Four equal springs give a prosthetic pylon its twist; we need 4,000 a year.

Each stands in a ring-shaped room between a vane on an inner stem and a rib on an outer cup. About the common axis, the room runs from 12.7 to 18.3 mm radius and spans 67° from vane face to rib face. It is 19 mm high above the stem's head, which is flat except for a notch 3 mm deep under the last 20° before the rib, where the rib's toe runs. The inner corners at the vane have a 3.5 mm radius, the outer ones at the rib 2.8 mm, and the floor's edges 1 mm.

A walking torque of 25 N m should turn the stem 10 to 15° in the cup, and reverses at each step. Two of the four springs then take it. There must be no slack in the middle position. At assembly the springs are already on the stem, and the cup is pushed down over them along the axis. Grease is present.

Per spring the load is 25 N m / 2 / 15.5 mm = 0.8 kN, or 12 MPa on its section of 68 mm², which is 5 × 14.5 mm less the tapers at its ends. A solid block of cast polyurethane, 95 Shore A, can take that, and it needs no fixing beyond glue on the vane.

To remove slack I mould it 5° longer than its room, 72° against 67°, so it is squeezed by 7% from the start. At 13° of twist the squeeze is 25%. Rubber keeps its volume, so I leave 0.3 mm free at the inner and outer walls, and over 4 mm above.

The extra length would stop the cup from going on. The last 3.5 mm at top and bottom therefore taper until they clear the rib, which gives it a ramp of about 30°. The same taper clears the radii at the floor. Both ends are alike, so one shape, turned over, serves either side of a vane. The mould parts across the middle.

The part in CadQuery (millimetres):

```python
"""Torsion pad."""

import math
import cadquery as cq

BODY_D = 48
ROD_BORE = 19.5
STEM_D = 25.4
VANE_ANGLE = 9
VANE_CORNER = 3.5
RIB_ANGLE = 14
RIB_CORNER = 2.8
CHAMBER_D = 36.6
PAD_L, PAD_ROOM, PAD_SQUEEZE = 14.5, 0.3, 5  # room to bulge on each side; preload in degrees
PAD_LEAD, PAD_LEAD_H = 0.7, 3.5  # over their last 3.5 the ends draw in by 0.7, and at the rib by the 5 degrees of preload as well, about 2 in all, so the ribs come in on ramps of about 30 degrees

straight = PAD_L / 2 - PAD_LEAD_H


def sector(half, inner, outer, turn=90):
    """Part of a ring, half degrees to each side of the direction turn."""

    def at(r, angle):
        a = math.radians(turn + angle)
        return r * math.cos(a), r * math.sin(a)

    return (
        cq.Workplane("XY", origin=(0, 0, -straight))
        .moveTo(*at(inner, -half))
        .lineTo(*at(outer, -half))
        .threePointArc(at(outer, 0), at(outer, half))
        .lineTo(*at(inner, half))
        .threePointArc(at(inner, 0), at(inner, -half))
        .close()
        .extrude(2 * straight)
    )


def from_axis(edge):
    return math.hypot(edge.Center().x, edge.Center().y)


def bay(half=90 - VANE_ANGLE):
    """The room beside the stem, about +y."""
    return (
        sector(half, STEM_D / 2, BODY_D / 2)
        .edges("|Z")
        .filter(lambda e: from_axis(e) < STEM_D / 2 + 1)
        .fillet(VANE_CORNER)
    )


def chamber():
    """The room between the cup's two ribs, about +x."""
    return (
        sector(90 - RIB_ANGLE, ROD_BORE / 4, CHAMBER_D / 2, 0)
        .edges("|Z")
        .filter(lambda e: from_axis(e) > CHAMBER_D / 2 - 1)
        .fillet(RIB_CORNER)
    )


def pad(squeeze=0):
    """The straight part of the pad."""
    ring = (
        cq.Workplane("XY", origin=(0, 0, -straight))
        .circle(CHAMBER_D / 2 - PAD_ROOM)
        .circle(STEM_D / 2 + PAD_ROOM)
        .extrude(2 * straight)
    )
    return (
        bay()
        .intersect(chamber().rotate((0, 0, 0), (0, 0, 1), squeeze))
        .intersect(ring)
    )


def make_torsion_pad():
    """Drawn free: the rib squeezes it. Turned over, it serves on the vane's other side.

    The z axis is the common axis of stem and cup, and z = 0 is the pad's mid-height, 7.25 above the stem's head. The vane lies toward +x.
    """
    middle = pad(PAD_SQUEEZE)
    start = middle.faces(">Z").val().outerWire()
    end = pad().faces(">Z").val().outerWire().offset2D(-PAD_LEAD)[0]
    lead = cq.Solid.makeLoft([start, end.translate(cq.Vector(0, 0, PAD_LEAD_H))], True)
    return middle.union(cq.Workplane(obj=lead)).union(cq.Workplane(obj=lead.mirror("XY")))


result = make_torsion_pad()
```
